A flying saw grips painted 45 mm pipe with 0.5 mm walls between a fixed jaw and this moving one, while a 1.6 mm blade cuts it between the jaws' ends. From the pipe's axis and the blade's plane, the jaw slides 8 mm square to the pipe on a guide whose top is 27 mm down, with a T-slot 50 mm wide at the neck and 70 mm wide from 49 to 62 mm down; a push bar meets it 66 mm out, with M8 screws 15 mm down and 12 mm to each side of the blade; the fixed jaw ends 2.5 mm beyond the axis, and the blade reaches 26 mm below it. The clamp pushes with 965 N, each new pipe end must enter without catching, the paint must stay unmarked, 190 cuts an hour over 2,000 hours make 380,000 a year, and we need 20 jaws yearly.

Thin painted pipe needs a long, close grip. The jaw is 166 mm long, and its half bore has a radius of 22.55 mm, 0.05 mm over the pipe's. The 965 N then spreads over about 155 × 45 mm, only 0.14 MPa. The jaw starts 2.5 mm from the axis, so the two jaws never meet before they grip.

It is milled from C45, for wear over 380,000 strokes, and blackened. The T-shaped foot is part of the block. Its neck and height have 0.04 mm of play at each face, while the foot's sides stand 1 mm clear. The push comes 15 mm below the pipe's axis, and the 63.5 mm long foot resists the tilt.

The blade's slot is milled with a disc cutter, 4 mm wide and 32 mm deep below the axis, 6 mm beyond the blade. The neck beneath joins both halves. A 3 mm chamfer at the entry and a flare behind the slot lead pipe ends in.

The model, in FreeCAD:

```python
"""Moving jaw."""

import FreeCAD as App
import Part
from FreeCAD import Vector

PIPE_D = 45
PIPE_Z = 260
PIPE_R = PIPE_D / 2
ROLL_PLAY = 0.05
JAW_Y, JAW_TOP, JAW_BOTTOM, JAW_W, JAW_OPEN = (-94, 72), 296, 233, 69, 3
JAW_SLOT, JAW_SLOT_Z = 4, 228
SLOT_LEAD = 1.5
SLOT_LEAD_R = 6
JAW_LEAD, JAW_FOOT_W, JAW_FOOT_Z, JAW_NECK_W, JAW_PLAY, JAW_RELIEF = 3, 70, (-62, -49), 50, 0.04, 1
CLAMP_Z = 245
COARSE = {3: 0.5, 4: 0.7, 5: 0.8, 6: 1, 8: 1.25, 10: 1.5, 12: 1.75, 16: 2, 20: 2.5, 24: 3}
X, Y = Vector(1, 0, 0), Vector(0, 1, 0)


def both(size):
    return (-size / 2, size / 2)


def mirrored(half):
    """A whole outline from its right half."""
    return [*half, *((-p[0], *p[1:]) for p in reversed(half))]


def block(x, y, z):
    return Part.makeBox(x[1] - x[0], y[1] - y[0], z[1] - z[0], Vector(x[0], y[0], z[0]))


def core_size(d):
    return round(d - COARSE[d], 1)


def tap_blind(start, way, d, depth):
    """A blind thread; its core is drilled three pitches deeper."""
    core = Part.makeCylinder(core_size(d) / 2, depth + 3 * COARSE[d], start, way)
    return core.fuse(Part.makeCylinder(d / 2, depth, start, way))


def outline(points, x=0):
    """A face square to X from its (y, z) corners."""
    corners = [Vector(x, *p) for p in points]
    return Part.Face(Part.makePolygon(corners + corners[:1]))


def jaw_bore(room):
    r = PIPE_R + room
    bore = outline(
        [(JAW_Y[0], 0), (JAW_Y[0], r), (JAW_Y[1] - JAW_LEAD, r), (JAW_Y[1], r + JAW_LEAD), (JAW_Y[1], 0)]
    ).revolve(Vector(0, 0, 0), Y, 360)
    lead = Part.Circle(Vector(0, -JAW_SLOT / 2, r + SLOT_LEAD - SLOT_LEAD_R), X, SLOT_LEAD_R)
    torus = Part.Face(Part.Wire(lead.toShape())).revolve(Vector(0, 0, 0), Y, 360)
    slot = block(both(3 * JAW_W), both(JAW_SLOT), (JAW_SLOT_Z - PIPE_Z, JAW_TOP - PIPE_Z))
    return [bore, torus, slot]


def jaw_tee(play=0.0, relief=0):
    """The moving jaw's foot"""
    foot, neck = JAW_FOOT_W / 2 - relief, JAW_NECK_W / 2 - play
    return mirrored([(foot, JAW_FOOT_Z[0] + play), (foot, JAW_FOOT_Z[1] - play), (neck, JAW_FOOT_Z[1] - play), (neck, JAW_BOTTOM - PIPE_Z)])


PUSH_SCREWS_Y = (-12, 12)

x = (2.5, JAW_W - JAW_OPEN)
jaw = block(x, JAW_Y, (JAW_BOTTOM - PIPE_Z, JAW_TOP - PIPE_Z))
tee = outline(jaw_tee(JAW_PLAY, JAW_RELIEF), x[0]).extrude(X * (x[1] - x[0]))
jaw = jaw.fuse(tee).removeSplitter()
for tool in jaw_bore(ROLL_PLAY):
    jaw = jaw.cut(tool)
for y in PUSH_SCREWS_Y:
    jaw = jaw.cut(tap_blind(Vector(x[1], y, CLAMP_Z - PIPE_Z), -X, 8, 20))

result = jaw.removeSplitter()
Part.show(result)
```
